Each flight battery hangs from a flat shoe that slides in lengthwise between two of these rails; we need 80 a year. Datum: the shoe's centreline, and the midpoint of the rail's length.

The shoe is 84 mm wide and 12 mm thick. The rail hangs under two beams, 210 mm either side of the midpoint, each with an M6 thread 34 mm out from the centreline. The screws have heads 10.5 mm wide and 3.3 mm high, and go in from below. A ball lock pin, 8 mm in diameter and 20 mm from shoulder to balls, passes up through rail and shoe, 34 mm out and 250 mm from the midpoint. It may be at either end, and one rail design must serve both sides.

A rail bears 260 N at peak lift, and the pin 320 N lengthwise. Outdoor use.

A stock 6061 channel, 20 x 20 x 2 mm, already has the shape: the shoe's edge runs between its flanges. Sawing to 520 mm, breaking the edges and drilling finish it, with no tool to pay for.

The 20 mm across the flanges is the pin's grip, so its balls spring out just behind the upper flange. Inside there are 16 mm. Less the 3.3 mm screw head, that leaves 12.7 mm for the 12 mm shoe. The holes are 11 mm from the back, which puts the inner face 43 mm from the centreline, 1 mm clear of the shoe.

At x = ±210 the upper flange has a 6.6 mm hole and the lower one an 11 mm hole, through which the screw's head passes. At x = ±250 both flanges have 8.1 mm holes. With holes at both ends, a rail turned round serves the other side.

Spread over the 420 mm between the beams, 260 N bends it with 14 N m: 19 MPa.

The model, in CadQuery:

```python
"""Pack rail."""

import cadquery as cq

LEG_X = 210
RAIL_L, RAIL_W, RAIL_WALL, RAIL_HOLE_Y, RAIL_PIN_X = 520, 20, 2, 11, 250
PACK_PIN_D = 8  # pin diameter
CLEAR = {3: 3.4, 4: 4.5, 5: 5.5, 6: 6.6, 8: 9}
BOTH = (-1, 1)


def make_pack_rail():
    """A channel along x, lying on its back; its screws pass through one flange to clamp the other.
    The origin is on the back at mid-length, and the shoe's centreline is at z = 45; once fitted, -y is up."""
    legs = [(s * LEG_X, RAIL_HOLE_Y) for s in BOTH]
    pins = [(s * RAIL_PIN_X, RAIL_HOLE_Y) for s in BOTH]
    channel = (
        cq.Workplane("XY")
        .box(RAIL_L, RAIL_W, RAIL_W, centered=(True, True, False))
        .cut(
            cq.Workplane("XY", origin=(0, 0, RAIL_WALL))
            .box(RAIL_L, RAIL_W - 2 * RAIL_WALL, RAIL_W, centered=(True, True, False))
        )
    )
    return (
        channel
        .cut(cq.Workplane("XZ").pushPoints(legs).circle(CLEAR[6] / 2).extrude(RAIL_W))
        .cut(cq.Workplane("XZ").pushPoints(legs).circle(11 / 2).extrude(-RAIL_W))
        .cut(cq.Workplane("XZ").pushPoints(pins).circle((PACK_PIN_D + 0.1) / 2).extrude(RAIL_W, both=True))
    )


result = make_pack_rail()
```
